Over the exit door of an air shower, the hollow header needs an inner face toward the chamber. It spans 800 between the side cases and stands on the header's bottom lip, which is 1 thick, 40 behind the booth's outer face. Heights count from the lip's underside. The roof's side sheets, to which it is welded, begin at 107.1. The ceiling tray's rim ends 32 in front of this face with its top at 105.1, and must be lapped so that the joint can be sealed. A 3.5 mm lead to the door lock comes out through this face, about 300 left of the middle as seen from outside, and a fitter's fingers must get in there to thread a second lead. It carries no other load and is wiped with isopropanol. 500 a year.

One sheet can be both the face and the ledge that the ceiling laps under. I fold it once from 1 mm stainless 304, 800 long.

The upright face rises from the lip to the underside of the roof's sides. There it turns into a ledge 38 deep toward the chamber. The ceiling's rim ends 32 away, so the ledge covers it by 6. The ledge's underside is at 106, which leaves 0.9 over the rim for sealant.

The lead leaves by a hole 63 across, centred 330 from the middle and 48 up. That is far more than a 3.5 mm lead needs, but it admits fingers. A membrane grommet closes it afterwards. The hole stays 15 or more from the lower edge and 26 from the ledge, so it can be cut in the flat and doesn't distort at the bend.

The part in FreeCAD (millimetres):

```python
"""Exit header liner."""

import math

import FreeCAD as App
import Part
from FreeCAD import Vector

PASSAGE = 800
HEIGHT = 2250
SKIN_T = 1
PLATE_T = 2
BASE_TUBE = 40
BASE_H = BASE_TUBE + PLATE_T
FRAME_H = 2000
FRAME_TOP = BASE_H + FRAME_H
FRAME_GAP = 2
HEADER_FOOT = FRAME_TOP + FRAME_GAP
HEADER_H = HEIGHT - HEADER_FOOT
ROOF_H = 100
LEDGE_W = 38
LEAD_X = 330
LEAD_H = 2092
LEAD_D = 63


def make_entry_header_liner():
    """Inner face of a header, from the door frame up to a ledge beside the ceiling."""
    rise = HEADER_H - ROOF_H
    x = -PASSAGE / 2

    # Folded section, with an inner radius of one thickness
    r_in = SKIN_T
    r_out = r_in + SKIN_T
    bend = Vector(x, rise - r_in, -r_in)
    diagonal = Vector(0, math.sqrt(0.5), math.sqrt(0.5))

    p1 = Vector(x, SKIN_T, 0)
    p2 = bend + Vector(0, 0, r_in)
    p3 = bend + Vector(0, r_in, 0)
    p4 = Vector(x, rise, -LEDGE_W)
    p5 = Vector(x, rise + SKIN_T, -LEDGE_W)
    p6 = bend + Vector(0, r_out, 0)
    p7 = bend + Vector(0, 0, r_out)
    p8 = Vector(x, SKIN_T, SKIN_T)

    section = Part.Wire([
        Part.LineSegment(p1, p2).toShape(),
        Part.Arc(p2, bend + diagonal * r_in, p3).toShape(),
        Part.LineSegment(p3, p4).toShape(),
        Part.LineSegment(p4, p5).toShape(),
        Part.LineSegment(p5, p6).toShape(),
        Part.Arc(p6, bend + diagonal * r_out, p7).toShape(),
        Part.LineSegment(p7, p8).toShape(),
        Part.LineSegment(p8, p1).toShape(),
    ])
    liner = Part.Face(section).extrude(Vector(PASSAGE, 0, 0))

    hole = Part.makeCylinder(LEAD_D / 2, 3 * SKIN_T, Vector(LEAD_X, LEAD_H - HEADER_FOOT, -SKIN_T))
    return liner.cut(hole)


part = make_entry_header_liner()

result = part.mirror(Vector(0, 0, 0), Vector(1, 0, 0))
Part.show(result)
```
